Hinged on top of a snow blower's chute, this part turns the stream down to shorten the throw. Positions are from the hinge axis, in the chute's middle plane.

- Chute: side walls with outer faces 72 mm from the middle, open to the front.
- On each side two shoulder screws, 8 mm across with 4 mm shoulders and heads 14 mm across and 4 mm high: one on the hinge axis, one 42 mm ahead at the same height.
- Tilt: from about 15° to 55° above level, stopped at both ends.
- A light spring raises it, with only 16 N at the top. It is anchored 40 mm behind, 119 mm below, 86 mm to the right of the middle.
- A cable pulls it down from a point 2 mm ahead, 119 mm below, on the same side; its stroke is 27 mm.
- Snow and grit at up to 19 m/s; salt, -20 °C.
- It must not stick; 20,000 a year.

The stream has to be held on three sides, so the deflector is an upturned channel: a roof 184 mm long, with sides that lap over the chute's walls. The sides stand 73 mm from the middle, which leaves 1 mm to the chute on each side. It is stamped and bent from 2 mm DC01.

The front screws double as stops. Each runs in an arc slot of 42 mm radius whose ends allow 40° of tilt.

With 16 N of spring force, friction is the danger. Powder coat takes about 0.16 mm off a hole's diameter, so holes and slots are 8.5 mm for the 8 mm shoulders and stay free when coated.

The cable's post stands 68 mm ahead of the hinge. From there to its anchor the distance changes by 27 mm over the full tilt, which matches the stroke. The spring hooks into an ear 40 mm behind the hinge, on the same side, so that it pulls the rear down and the front up.

The cable's wire has to clear the front right screw. At the screw's height it passes 14 mm ahead of the screw at 15° of tilt and 16 mm behind it at 55°, so it sweeps across the head, whose top is 80 mm from the middle. Hooked straight into the sheet, the wire would run there at only about 79 mm and could catch. So a stainless post, clinched into the side and flush inside, holds the wire 8 mm off the side; the wire's axis then passes nearly 4 mm outside the head. The cable's designer is asked to end the wire in a loop 11 mm wide, which slips over the post's 10 mm head into its neck, and in a sleeve that is then crimped close to the neck. So the loop stays on when ice holds the deflector and the wire goes slack.

CAD program (FreeCAD, mm):

```python
"""Deflector. About its hinge, with its roof level."""

import math

import FreeCAD as App
import Part
from FreeCAD import Vector

PAINTED_PLAY = 0.5  # in powder-coated pivots that a light spring returns
SHEET = 2
CHUTE_W = 70
GUIDE_R = 42
DEFLECTOR_RISE = 19
DEFLECTOR_RANGE = (-36, 4)


def bores(d, *places):
    """Round holes, square to the side view and to both sides of it."""
    return Part.makeCompound(
        [Part.makeCylinder(d / 2, 800, Vector(-400, y, z), Vector(1, 0, 0)) for y, z in places or [(0, 0)]]
    )


def slab(low, high, *corners):
    """A side-view outline extruded between two x positions; a third number rounds that corner, but not the first."""
    first = here = Vector(low, *corners[0])
    edges = []
    for before, (y, z, *r), after in zip(corners, corners[1:], corners[2:] + corners[:1]):
        corner = Vector(low, y, z)
        if r:
            back = (Vector(low, *before[:2]) - corner).normalize()
            ahead = (Vector(low, *after[:2]) - corner).normalize()
            half = back.getAngle(ahead) / 2
            reach = r[0] / math.tan(half)  # from the corner to the ends of its arc
            start, end = corner + back * reach, corner + ahead * reach
            middle = corner + (back + ahead).normalize() * (r[0] / math.sin(half) - r[0])
            edges += [Part.makeLine(here, start), Part.Arc(start, middle, end).toShape()]
            here = end
        else:
            edges.append(Part.makeLine(here, corner))
            here = corner
    edges.append(Part.makeLine(here, first))
    return Part.Face(Part.Wire(edges)).extrude(Vector(high - low, 0, 0))


def polar(r, angle):
    """A point at a radius and an angle in degrees about the hinge."""
    return Vector(0, r * math.cos(math.radians(angle)), r * math.sin(math.radians(angle)))


def rounded_block(half_width, top, r):
    """A block with its two upper edges along y rounded."""
    block = Part.makeBox(2 * half_width, 208, 101, Vector(-half_width, -158, top - 101))
    edges = [e for e in block.Edges if e.BoundBox.ZMin > top - 1 and e.BoundBox.YLength > 200]
    return block.makeFillet(r, edges)


DEFLECTOR_X = CHUTE_W + SHEET + 1
DEFLECTOR_CABLE, DEFLECTOR_SPRING, DEFLECTOR_HOLE = (-68, 2), (40, 0), 8 + PAINTED_PLAY
POST_NECK = 8  # from the side to the cable's wire, which so clears the front screw's head

# the bent sheet: a roof and two sides
deflector = rounded_block(DEFLECTOR_X + SHEET, 31, 3 + SHEET).cut(rounded_block(DEFLECTOR_X, 31 - SHEET, 3))
deflector = deflector.common(
    slab(-90, 90, (-150, 35), (-150, 20, 4), (-90, -22, 30), (-36, -58, 15), (16, -44, 10), (16, -14), (34, 12), (34, 35))
)
deflector = deflector.fuse(
    slab(-DEFLECTOR_X - SHEET, -DEFLECTOR_X, (10, -20), (48, -8, 6), (48, 8, 6), (10, 14))  # the spring's ear
).removeSplitter()

# the guide slot, curved about the hinge
start = 180 + DEFLECTOR_RISE - DEFLECTOR_RANGE[1] + 0.35
end = 180 + DEFLECTOR_RISE - DEFLECTOR_RANGE[0] - 0.35
middle = (start + end) / 2
inner, outer = GUIDE_R - DEFLECTOR_HOLE / 2, GUIDE_R + DEFLECTOR_HOLE / 2
start_tip = polar(GUIDE_R, start) + polar(DEFLECTOR_HOLE / 2, start - 90)
end_tip = polar(GUIDE_R, end) + polar(DEFLECTOR_HOLE / 2, end + 90)
outline = Part.Wire(
    [
        Part.Arc(polar(outer, start), polar(outer, middle), polar(outer, end)).toShape(),
        Part.Arc(polar(outer, end), end_tip, polar(inner, end)).toShape(),
        Part.Arc(polar(inner, end), polar(inner, middle), polar(inner, start)).toShape(),
        Part.Arc(polar(inner, start), start_tip, polar(outer, start)).toShape(),
    ]
)
slot = Part.Face(outline).translated(Vector(-90, 0, 0)).extrude(Vector(180, 0, 0))

# the cable's post: a shank clinched in the right side, then its body, neck and head
post = []
x = -DEFLECTOR_X
for r, length in ((3, SHEET), (5, POST_NECK - 1.2), (3, 2.4), (5, 1.5)):
    post.append(Part.makeCylinder(r, length, Vector(x, *DEFLECTOR_CABLE), Vector(-1, 0, 0)))
    x -= length

result = (
    deflector.cut(slot)
    .cut(bores(DEFLECTOR_HOLE))
    .cut(bores(4, DEFLECTOR_SPRING))
    .multiFuse(post)
    .removeSplitter()
)
Part.show(result)
```
